- Links the two sides of a rover's suspension, so that one side rises as the other falls.
- Datum: the rover's mid-plane. Side plates stand at ±39 mm.
- It meshes with a spur wheel of module 2.5, 61 teeth and 20 degrees, lying from +18 to +38 mm, centre distance 98.75 mm.
- It also meshes with a pinion on a parallel pin 45 mm away, lying from −38.9 to +17.1 mm.
- A second wheel lies from −18 to −38 mm at the same centre distance. It must not be touched.
- It turns on a fixed pin of 15.97 mm, made for dry bushes of 16 by 18 by 20 mm.
- A loose spacer on that pin, 22 mm across and 21.6 mm long, fills the room between its inner end and the plate at −39 mm, and leaves 0.4 mm of end play in all.
- Tooth force up to 3.2 kN at each mesh; swing ±41 degrees, slow.
- Vacuum. Four a year.

The centre distance settles the teeth: 2×98.75/2.5 = 79, less 61 leaves 18. The pitch diameter is then 45 mm, which also suits the neighbouring pinion.

Length is the delicate size. At 56 mm the part runs from +38.9 to −17.1 mm. It covers the whole of its own wheel, overlaps the other pinion by 34 mm, and stops 0.9 mm short of the wheel that it must miss, or 0.6 mm when it has slid as far that way as the spacer lets it.

On the 20 mm face, bending is 3,200/(20×2.5×0.31) = 206 MPa. 42CrMo4 carries that with a good margin.

An 18 mm bore runs right through and takes a dry bush at each end. Each end has a 0.5 mm lead-in, because the bushes are pressed in from both sides and a sharp edge would shave them. Even if one bush carried both tooth forces, it would see 6,400/(16×20) = 20 MPa. About 10 mm of steel remains between bore and tooth roots.

The blank is turned and reamed, then hobbed in one pass along its length, as nothing stands in the hob's way.

CAD program (build123d, mm):

```python
"""Differential pinion. z = 0 is its end at +38.9 mm from the rover's mid-plane; z runs toward the end at -17.1 mm."""

import math
from build123d import *

MODULE = 2.5
PINION_TEETH = 18
PINION_L = 56
PINION_PIN = 16
BUSHES = {6: (8, 10), 15: (17, 8), 16: (18, 20)}  # ISO 3547, by bore: outside and length
DOWN = (Align.CENTER, Align.CENTER, Align.MAX)


def polar(r, angle):
    return r * math.cos(math.radians(angle)), r * math.sin(math.radians(angle))


def spaced(count, start=0):
    return [start + 360 * k / count for k in range(count)]


def teeth(plane, module, count, backlash):
    """An involute gear of 20 degrees, with a tooth on the x axis."""
    pitch = module * count / 2
    base, tip, root = pitch * math.cos(math.radians(20)), pitch + module, pitch - 1.25 * module
    roll = lambda r: math.tan(a := math.acos(min(base / r, 1))) - a
    half = lambda r: math.degrees((math.pi * module / 2 - backlash) / (2 * pitch) + roll(pitch) - roll(r))
    low = max(base, root + 0.3 * module)
    radii, floor = (low, (low + tip) / 2, tip), half(low) + math.degrees(0.15 * module / root)
    with BuildSketch(plane) as sketch:
        with BuildLine():
            for a in spaced(count):
                for side in (-1, 1):
                    Line(polar(root, a + side * floor), polar(low, a + side * half(low)))
                    ThreePointArc(*[polar(r, a + side * half(r)) for r in radii])
                RadiusArc(polar(tip, a - half(tip)), polar(tip, a + half(tip)), -tip)
                RadiusArc(polar(root, a + floor), polar(root, a + 360 / count - floor), -root)
        make_face()
    return sketch.sketch


def drill(places, d, depth):
    with Locations(*places):
        Cylinder(d / 2, depth, align=DOWN, mode=Mode.SUBTRACT)


def seat(places, d, depth, lead=0.5):
    """A bore with a lead-in."""
    drill(places, d, depth)
    with Locations(*places):
        Cone(d / 2, d / 2 + lead, lead, align=DOWN, mode=Mode.SUBTRACT)


with BuildPart() as pinion:
    extrude(teeth(Plane.XY, MODULE, PINION_TEETH, 0.15), PINION_L)
    seat([Pos(0, 0, PINION_L), Rot(180, 0, 0)], BUSHES[PINION_PIN][0], PINION_L / 2)  # from both ends, as the bushes go in

result = pinion.part
```
